Inside a robot's head, one carrier holds three micro servos and a circuit board; eleven are made a year. From the centre of the head's floor, with x rearward and z up, two horns face up at x −20, y ±58, z 37, and one faces rearward at x 18, y −17.2, z 13.5; each servo case is 22.8 × 12.2 mm, has the horn's axis 6.1 mm from one end, where its lead leaves too, reaches 15.9 mm below its ears, has ear holes 8.6 and 19.2 mm from the horn's axis, and its horn ends 20 mm above the ears' underside. The board has holes at x 7, y 23 and 77, z 6, the floor has M3 threads at x −8, y ±88 and x −36, y ±5.5, a cover lies at z 24 with holes at x 0, y ±98, cables rise near x 4, y 4, and the room is 230 mm wide; stall torque is 0.18 N m.

Everything here is a matter of position, so I put all seats on one printed PA12 plate, 3 mm thick. Posts of several heights and directions cost nothing extra in powder printing.

The upward horns fix their ears at 37 − 20 = 17 mm. The cases then reach down to 1.1 mm above the floor, so the plate has windows for them. Posts at both ends leave 0.3 mm to each case. The third servo lies on its side against two blocks whose faces stand at x −2.

The upward servos' leads are over 1 mm thick and leave the case about 11 mm below the ears, where a plain post, only 0.3 mm away, would give them no way out. So the post at each horn's end is cut back by 4 mm on the case's side, over its full width, from the plate up to z 10; 2.2 mm of it remain there. The servo slides in from the side, 2 mm high, with its lead in the recess, and drops into its window.

Stall torque loads the ear screws, 27.8 mm apart, with only 0.18 / 0.0278 = 6.5 N, so thread-forming screws in plain pilot holes are enough.

Two 8 mm posts rise to z 24 and take the cover's screws. Two short ones carry the board. A 16 mm hole lets the cables up.

The part in CadQuery (millimetres):

```python
"""Servo frame."""

from math import cos, radians
import cadquery as cq

SIDES = (-1, 1)
HEAD_Z = 1493
BAND_H = 30
BAND_FLOOR = 4
HEAD_COVER_T = 2
EYE_X = -20
EYE_Y = 58
SERVO_L = 22.8
SERVO_AXIS = 6.1
SERVO_HOLES = (8.6, -19.2)
LEAD_ROOM, LEAD_TOP = 4, 10  # recess for an upward servo's lead: depth into the post at the horn's end, and upper edge
HORN_TOP = 20
YOKE_Z = 1534
CRANK_X = 18
SERVO_CRANK = 18
SERVO_CRANK_POSE = 17
BROW_SERVO_Y, BROW_SERVO_Z = -SERVO_CRANK * cos(radians(SERVO_CRANK_POSE)), 1510.5
HEAD_SCREWS, FRAME_SCREWS, NOSE_SCREWS = ([(x, s * y) for s in SIDES] for x, y in ((0, 98), (-8, 88), (-36, 5.5)))
FACE_BOARD_AT = (7, 50, 1503)
FACE_BOARD_HOLES = 54
PILOT = {2: 1.6, 2.2: 1.7, 2.9: 2.3}  # holes for tapping screws


def block(x0, x1, y0, y1, z0, z1):
    center = ((x0 + x1) / 2, (y0 + y1) / 2, (z0 + z1) / 2)
    return cq.Workplane("XY", origin=center).box(abs(x1 - x0), abs(y1 - y0), abs(z1 - z0))


def down(points, z, d, depth):
    return cq.Workplane("XY", origin=(0, 0, z)).pushPoints(points).circle(d / 2).extrude(-depth)


BAND_SEAT, FRAME_Z, FRAME_T = BAND_H - HEAD_COVER_T, HEAD_Z + BAND_FLOOR, 3
SERVO_POSTS = [(SERVO_AXIS + 0.3, SERVO_HOLES[0] + 4), (SERVO_HOLES[1] - 4, SERVO_AXIS - SERVO_L - 0.3)]  # along the case, under its ears

t, top, ears, wall = FRAME_T, BAND_SEAT - BAND_FLOOR, YOKE_Z - HORN_TOP - FRAME_Z, CRANK_X - HORN_TOP
half = [(-42, 10), (-29, 30), (-29, 83), (-8, 103), (6, 103), (16, 84)]
frame = (
    cq.Workplane("XY")
    .polyline(half + [(x, -y) for x, y in half[::-1]])
    .close()
    .extrude(t)
    .edges("|Z")
    .fillet(3)
    .cut(cq.Workplane("XY").center(4, 4).circle(8).extrude(t))
    .cut(down(FRAME_SCREWS + NOSE_SCREWS, t, 3.4, t))
    .union(cq.Workplane("XY").pushPoints(HEAD_SCREWS).circle(4).extrude(top))
    .cut(down(HEAD_SCREWS, top, PILOT[2.9], 10))
)

for s in SIDES:
    frame = frame.cut(
        block(EYE_X - 6.5, EYE_X + 6.5, s * (EYE_Y - SERVO_POSTS[0][0]), s * (EYE_Y - SERVO_POSTS[1][1]), 0, t)
    )
    for a, b in SERVO_POSTS:
        frame = frame.union(block(EYE_X - 6, EYE_X + 6, s * (EYE_Y - a), s * (EYE_Y - b), 0, ears))
    frame = frame.cut(
        block(EYE_X - 6, EYE_X + 6, s * (EYE_Y - SERVO_POSTS[0][0]), s * (EYE_Y - SERVO_POSTS[0][0] - LEAD_ROOM), t, LEAD_TOP)
    )
    frame = frame.cut(down([(EYE_X, s * (EYE_Y - h)) for h in SERVO_HOLES], ears, PILOT[2], 9))

x, y, z = FACE_BOARD_AT
board_screws = [(x, y + s * FACE_BOARD_HOLES / 2) for s in SIDES]
frame = frame.union(cq.Workplane("XY").pushPoints(board_screws).circle(3).extrude(z - FRAME_Z))
frame = frame.cut(down(board_screws, z - FRAME_Z, PILOT[2.2], z - FRAME_Z))

for (a, b), h in zip(SERVO_POSTS, SERVO_HOLES):
    frame = frame.union(block(wall - 7, wall, BROW_SERVO_Y + a, BROW_SERVO_Y + b, 0, BROW_SERVO_Z - FRAME_Z + 6))
    frame = frame.cut(
        cq.Workplane("YZ", origin=(wall, BROW_SERVO_Y + h, BROW_SERVO_Z - FRAME_Z)).circle(PILOT[2] / 2).extrude(-7)
    )

result = frame
```
